A drone's motor leads run inside its tubular arm, and a bolt crosses the tube near the motor. This part keeps the leads off the bolt's sleeve.
- Datum: the point where the sleeve crosses the tube's axis.
- Tube lining: 35 mm bore, ending 12 mm past the datum on one side. The part is fixed in it for good.
- Sleeve: 6.35 mm diameter, horizontal, right across the bore. It must locate the part.
- Leads: one 4 mm power lead above the sleeve and one below, with a 2.5 mm signal lead beside the upper one.
- Vibration and outdoor temperatures; no load beyond the leads' weight.
- Needed: 400 a year.

The sleeve cuts the bore in two, so I make that division the part's backbone: a horizontal wall 8.2 mm thick that encloses the sleeve with 0.9 mm of plastic above and below. The leads never touch the sleeve.

Above and below the wall is a window 10.6 mm wide and 5.4 mm high. The 4 mm power lead and the 2.5 mm signal lead fit side by side in it. A thin frame closes the windows, and 1.6 mm fins reach from it to the lining. Their outside is 34.8 mm across, which leaves 0.1 mm all round for glue.

The part is 12 mm long, so it ends 6 mm inside the lining's edge. Its section is constant, so it prints in ASA standing on its end, with only the cross hole to bridge. That hole is then drilled to 6.4 mm, because the sleeve sets the part's position.

The model, in build123d:

```python
"""Lead guide. z runs along the tube, from the sleeve; x is vertical, and the sleeve lies along y."""

import math
from build123d import *

SLIP = 0.05                    # play of a sliding seat, on the diameter


def oblong(width, length, radius, x=0, y=0):
    return [(x + i * width / 2, y + j * length / 2, radius) for i, j in ((1, -1), (1, 1), (-1, 1), (-1, -1))]


INSERT_BORE = 35
PIN_SLEEVE = (6.35, 36.4)                       # diameter and length; bonded across the tube's lining, so that no bolt enters the leads' room
XT90 = (22, 11)
HOLDER_WALL = 1.2
HOLDER_PLAY = 0.2
FIN = 1.6
GUIDE_L, LEAD_ROOM, DIVIDER = 12, (19, 10.6), 8.2     # the leads pass above and below a wall that encloses the sleeve


def corners(points, inset=0, closed=True):
    """For each corner of an anticlockwise outline: where its arc starts, its middle and its end, after moving the sides in by inset."""
    out = []
    for i, (x, y, *radius) in enumerate(points):
        here = Vector(x, y)
        if not closed and i in (0, len(points) - 1):
            out.append((here, here, here))
            continue
        before = (here - Vector(*points[i - 1][:2])).normalized()
        after = (Vector(*points[(i + 1) % len(points)][:2]) - here).normalized()
        turn = math.atan2(before.cross(after).Z, before.dot(after))
        inward = Vector(-before.Y - after.Y, before.X + after.X).normalized()
        here += inward * (inset / math.cos(turn / 2))
        r = max(radius[0] - inset * math.copysign(1, turn), 0) if radius and radius[0] else 0
        reach = r * abs(math.tan(turn / 2))
        out.append((here - before * reach, here + inward * math.copysign(r / math.cos(turn / 2) - r, turn), here + after * reach))
    return out


def outline(points, inset=0):
    """A face bounded by straight sides and round corners."""
    arcs, edges = corners(points, inset), []
    for (_, _, last), (start, middle, end) in zip(arcs[-1:] + arcs, arcs):
        if (start - last).length > 1e-6:
            edges.append(Edge.make_line(last, start))
        if (end - start).length > 1e-6:
            edges.append(Edge.make_three_point_arc(start, middle, end))
    return Face(Wire(edges))


def bore(plane, places, d, depth=None):
    """Holes into the piece being built, from a plane that looks out of it; right through if there is no depth."""
    with BuildSketch(plane if depth else plane.offset(500), mode=Mode.PRIVATE) as holes:
        with Locations(*places):
            Circle(d / 2)
    extrude(holes.sketch, amount=depth or 1000, dir=-plane.z_dir, mode=Mode.SUBTRACT)


XT90_SEAT = oblong(*[size + HOLDER_PLAY for size in XT90], 1.5)     # the frame's outside is this outline, grown by HOLDER_WALL

r = (INSERT_BORE - HOLDER_PLAY) / 2
with BuildPart() as guide:
    with BuildSketch():
        Rectangle(DIVIDER, 2 * r)
        Rectangle(2 * r, FIN)
        Circle(r, mode=Mode.INTERSECT)
        add(outline(XT90_SEAT, -HOLDER_WALL))
        RectangleRounded(*LEAD_ROOM, 1.5, mode=Mode.SUBTRACT)
        Rectangle(DIVIDER, 2 * LEAD_ROOM[1])
    extrude(amount=GUIDE_L / 2, both=True)
    bore(Plane.XZ, [(0, 0)], PIN_SLEEVE[0] + SLIP)

result = guide.part
```
